This part closes the rear of a drone's tail boom and ties three things together there: the 1.2 mm boom skin, the carbon tube inside it, and the tail fins below. With x forward and z up from the floor under the mast, the skin's outside is 56 mm wide from z = 259 to 332 at x = -800, 46 mm wide from z = 281 to 337 at x = -930, and ends open at x = -978; the 45 x 43 mm tube rises 4° rearward and ends at x = -860, z = 303; four M3 screws for the fins come up through the underside at x = -835 and -905, y = ±7. A hard landing puts 100 N upward on the fin tips at x = -1,010, possibly all on one tip 311 mm off centre, two 2 mm antenna leads run forward at z = 328, and 60 are made a year.

Everything here meets at odd angles inside a tapering skin, which suits PA12 powder printing: one piece replaces a cap, a bed and a cradle.

Two ribs, with front faces 32 mm apart, hold the tube in 45.2 mm bores with 0.1 mm for glue. A shoulder in the rear rib stops the tube at its right depth. The landing load presses on that rib with 100 x 184 / 30 = 610 N, or 1.6 MPa. If one fin takes it all, the 31 Nm twist shears the glue with about 0.6 MPa.

The ribs stop at z = 318, so the antenna leads pass over them, and they still wrap well over half of the tube.

A 2.2 mm lining along the boom's floor spreads the fins' load into the skin. Four 10 mm bosses on it take heat-set M3 inserts. The hollow end cap continues the boom's outside flush.

The part in CadQuery (millimetres):

```python
"""Tail plug. The boom's end cap, with the bed inside the boom that the fins are screwed to, and the cradle for the spar's end."""

import math
import cadquery as cq

WALL = 1.2
BOND = 0.1
DRAFT = 2
BOOM = ((-1000, 20, 289, 340, 313, 2.6, 2.6), (-930, 23, 281, 337, 308, 2.6, 2.6), (-800, 28, 259, 332, 296, 2.6, 2.6),
        (-700, 32, 247, 329, 288, 2.6, 2.6), (-560, 37, 238, 325, 281, 2.6, 2.6), (-460, 39, 232, 322, 277, 2.6, 2.6),
        (-325, 39, 230, 320, 275, 2.6, 2.6))
STATIONS = 14
BOOM_END = -978
TAIL_SCREWS = [(x, y) for x in (-905, -835) for y in (-7, 7)]
BOOM_SPAR, BOOM_SPAR_AT, BOOM_SPAR_RISE = (45, 43, 650), (-212, 258), 4  # outside, bore, length; x and z of its front end; degrees
CRADLE_X, CRADLE_T, CRADLE_TOP = (-820, -852), 12, 318  # the tail plug's two ribs round the spar: front faces, thickness, top
CLEAR = {2.5: 2.9, 3: 3.4, 4: 4.5, 5: 5.5, 6: 6.6}
INSERT = (4, 5)


def across(points, y0=0.0, y1=200.0):
    """A side view (x, z) drawn out from y0 to y1."""
    return cq.Workplane("XZ", origin=(0, y0, 0)).polyline(points).close().extrude(y0 - y1)


def block(x0, x1, y0, y1, z0, z1):
    return cq.Workplane().box(x1 - x0, y1 - y0, z1 - z0, centered=False).translate((x0, y0, z0))


def bore(place, d, depth, above=0.0):
    """The tool for a hole with a flat floor, down from a place."""
    return cq.Workplane(place).workplane(offset=above).circle(d / 2).extrude(-(depth + above))


def even(rows, count):
    """Rows at even steps, on curves that pass through the given ones and never overshoot them."""
    steps = [math.hypot(b[0] - a[0], max(abs(v - u) for u, v in zip(a[1:4], b[1:4]))) for a, b in zip(rows, rows[1:])]
    rates = [[(v - u) / h for u, v in zip(a, b)] for a, b, h in zip(rows, rows[1:], steps)]
    slopes = [rates[0], *([2 * p * q / (p + q) if p * q > 0 else 0 for p, q in zip(a, b)] for a, b in zip(rates, rates[1:])), rates[-1]]
    out = []
    for i in range(count):
        s, k = i * sum(steps) / (count - 1), 0
        while k < len(steps) - 1 and s > steps[k]:
            s, k = s - steps[k], k + 1
        t, h = s / steps[k], steps[k]
        out.append([(1 + 2 * t) * (1 - t) ** 2 * a + t * (1 - t) ** 2 * h * p + t * t * (3 - 2 * t) * b + t * t * (t - 1) * h * q
                    for a, b, p, q in zip(rows[k], rows[k + 1], slopes[k], slopes[k + 1])])
    return out


def quarter(x, half, high, mid, power, count=9):
    """A quarter of a section, from its widest line to the centre plane, which it meets with draft."""
    lean = math.copysign(math.tan(math.radians(DRAFT)) * half, high)
    fine = [(math.cos(k * math.pi / 400) ** (2 / power) if k < 200 else 0, math.sin(k * math.pi / 400) ** (2 / power)) for k in range(201)]
    run, out = [0], []
    for a, b in zip(fine, fine[1:]):
        run.append(run[-1] + math.dist(a, b))
    for k in range(count + 1):
        s = run[-1] * k / count
        i = min(sum(r <= s for r in run) - 1, 199)
        wide, rise = (a + (b - a) * (s - run[i]) / (run[i + 1] - run[i]) for a, b in zip(fine[i], fine[i + 1]))
        out.append(cq.Vector(x, half * wide, mid + (high - lean * wide) * rise))
    return out


def sections(inset=0.0):
    """The left half's sections from keel to crown, each a little past the centre plane, inset under the skin."""
    net = [quarter(x, half, z0 - mid, mid, below)[:0:-1] + quarter(x, half, z1 - mid, mid, above)
           for x, half, z0, z1, mid, above, below in even(BOOM, STATIONS)]
    out = []
    for i, row in enumerate(net):
        line = []
        for j, p in enumerate(row):
            along = net[min(i + 1, len(net) - 1)][j] - net[max(i - 1, 0)][j]
            line.append(p + along.cross(row[min(j + 1, len(row) - 1)] - row[max(j - 1, 0)]).normalized() * inset)
        if i in (0, len(net) - 1):
            line = [cq.Vector(row[0].x + (inset if i == 0 else -inset), p.y, p.z) for p in line]
        past = [a + (a - b) * max(1, (2 + inset) / b.y) for a, b in ((line[0], line[1]), (line[-1], line[-2]))]
        out.append([past[0], *line, past[1]])
    return out


def smooth(points):
    return cq.Edge.makeSpline(points, parameters=list(range(len(points))))


def hull(inset=0.0):
    """The left half of the boom as a solid."""
    wires = [cq.Wire.assembleEdges([smooth(line), cq.Edge.makeLine(line[-1], line[0])]) for line in sections(inset)]
    return cq.Workplane(obj=cq.Solid.makeLoft(wires))


def under_skin(boom, x, y):
    """The point where a line up from (x, y) meets the boom's skin."""
    line = cq.Edge.makeLine(cq.Vector(x, y, 0), cq.Vector(x, y, 300))
    return min(line.intersect(boom.val()).Vertices(), key=lambda v: v.Z).Center()


def tail_place(boom, x, y):
    """The place of a tail screw's insert, inside the skin; its z looks outward."""
    skin = max(boom.val().Faces(), key=lambda f: f.Area())
    normal = skin.normalAt(under_skin(boom, x, 0))
    outward = cq.Vector(normal.x, 0, normal.z).normalized() * (-1 if normal.z > 0 else 1)
    return cq.Plane(origin=under_skin(boom, x, y) - outward * (WALL + BOND), normal=outward)


def boom_spar_place(s=0.0):
    """The place at s along the boom's spar; its z looks aft, and its x to the left."""
    a = math.radians(BOOM_SPAR_RISE)
    aft = cq.Vector(-math.cos(a), 0, math.sin(a))
    return cq.Plane(origin=cq.Vector(BOOM_SPAR_AT[0], 0, BOOM_SPAR_AT[1]) + aft * s, xDir=(0, 1, 0), normal=aft)


boom = hull()
places, end = [tail_place(boom, x, y) for x, y in TAIL_SCREWS if y > 0], [(-992, 345), (-991, 312), (-984, 280)]

plug = across([(BOOM_END - 2, 250), (-820, 250), (-820, 284), (-930, 304), (-966, 308), (-966, 350), (BOOM_END - 2, 350)])
plug = plug.cut(hull(WALL + 2.3).intersect(block(BOOM_END + 1, -800, -20, 100, 200, 400)))
for place in places:
    plug = plug.union(cq.Workplane(place).cylinder(18, 5))
for x in CRADLE_X:
    plug = plug.union(block(x - CRADLE_T, x, 0, 100, 250, CRADLE_TOP))
plug = plug.intersect(hull(WALL + BOND))
plug = plug.union(boom.intersect(across([(BOOM_END - BOND, 280), (BOOM_END - BOND, 345), *end])))
plug = plug.cut(hull(4).intersect(across([(BOOM_END + 4, 280), (BOOM_END + 4, 345), *((x + 2, z) for x, z in end)], -20)))
for place in places:
    plug = plug.cut(bore(place, INSERT[0], INSERT[1] + 1.5, 1)).cut(bore(place, CLEAR[3], INSERT[1] + 5))
plug = plug.mirror("XZ", union=True)

spar_end = boom_spar_place(BOOM_SPAR[2] + BOND)
plug = plug.cut(bore(spar_end, BOOM_SPAR[0] + 2 * BOND, 60)).cut(bore(spar_end, BOOM_SPAR[1] - 2, 0, 10))

result = plug
```
